Owners turn this knob to set a robotic mower's height of cut, often with wet hands; 40,000 are needed a year. Heights count from the chassis top round it. An upright 8 mm shaft ends at 19 mm and has an M3 cross thread at 6 mm, for a button-head screw 16 mm long. Round the shaft stands a sealing boss, 17 mm across and 2 mm high, whose O-ring must be kept in. Behind the shaft, from 29 mm off its axis, a keypad rises to 5.5 mm. The floating hood leaves a radius of 42 mm. Turning takes about 0.3 N m, but at the end stops a strong hand may apply 2 N m. Sun, rain and frost reach it.

At 2 N m a smooth knob would slip in a wet hand, so this one has six lobes. They reach 35 mm radius at the foot and 29 mm at the top, between valleys of 32 and 21.5 mm.

The outer skirt ends 9 mm up, which clears the keypad by 3.5 mm. The hub, 16 mm across, goes further down, to 0.2 mm above the sealing boss, and so keeps the O-ring in its seat.

Between the two, the cross screw lies in the open under the skirt, where a key reaches it from the side and nobody sees it from above. Its head bears on a flat of the hub. The screw passes through both hub walls, and at 2 N m it presses on the thinner one with about 20 MPa (2,000 / (11.7 x 3 x 2.8)). PA6-GF30 bears that, and an unfilled soft plastic would creep.

The shell is 2.4 mm thick and injection moulded; pins on slides form the cross hole.

The model, in CadQuery:

```python
"""Knob, on the shaft's axis. z = 0 is the skirt's lower edge, 9 mm above the chassis top; CONSOLE_Z, which is the chassis top, and the other names that end in _Z count from the ground."""

import math
import cadquery as cq

CONSOLE_Z = 237
KNOB_SHAFT_D = 8
KNOB_SCREW, KNOB_SCREW_Z, KNOB_SEAL_Z = (3, 16), CONSOLE_Z + 6, CONSOLE_Z - 1  # the cross screw lies under the knob's skirt, where a key reaches it
KNOB_HUB, KNOB_HUB_FLAT = 16, 7
KNOB_Z, KNOB_H, KNOB_R, KNOB_TOP_R, KNOB_LOBES = 246, 23, 32, 21.5, 6


def slope(degrees):
    return math.tan(math.radians(degrees))


def turned(*profile):
    """A body of revolution about z, from points (radius, z)."""
    return cq.Workplane("XZ").polyline(profile).close().revolve(360, (0, 0, 0), (0, 1, 0))


wall = 2.4


def body(by):
    top = KNOB_H - by
    core = turned((0, 0), (KNOB_R - by, 0), (KNOB_R - by - 0.4, 5), (KNOB_TOP_R - by * 0.7, top), (0, top))
    plans = [
        cq.Sketch()
        .rect(reach - 2 * by, width - 2 * by)
        .vertices()
        .fillet(width / 2 - 0.6 - by)
        .moved(cq.Location(cq.Vector(reach / 2, 0, z)))
        for z, reach, width in ((0, KNOB_R + 3, 13), (top, KNOB_TOP_R + 7.5, 8.5))
    ]
    lobe = cq.Workplane("XY").placeSketch(*plans).loft(ruled=True).val()
    lobes = [lobe.rotate(cq.Vector(0, 0, 0), cq.Vector(0, 0, 1), 30 + 360 * k / KNOB_LOBES) for k in range(KNOB_LOBES)]
    return core.union(cq.Workplane("XY").newObject(lobes))


foot, r = KNOB_SEAL_Z + 3.2 - KNOB_Z, KNOB_SHAFT_D / 2

hub_root = KNOB_H - 1
hub = turned(
    (0, foot),
    (KNOB_HUB / 2, foot),
    (KNOB_HUB / 2 + (hub_root - foot) * slope(0.6), hub_root),
    (0, hub_root),
)
# with a flat for the screw's head
flat = (
    cq.Workplane("XY", origin=(0, KNOB_HUB_FLAT + 4.95, foot))
    .rect(20, 10)
    .extrude(KNOB_H - foot, taper=0.6)
)

bore = turned((0, foot), (r + 0.6, foot), (r + 0.22, foot + 0.6), (r - 0.05, KNOB_H - wall), (0, KNOB_H - wall))
cross_hole = (
    cq.Workplane("XZ", origin=(0, 0, KNOB_SCREW_Z - KNOB_Z))
    .circle((KNOB_SCREW[0] + 0.1) / 2)
    .extrude(10, both=True)
)

result = body(0).cut(body(wall)).union(hub.cut(flat)).cut(bore).cut(cross_hole)
```
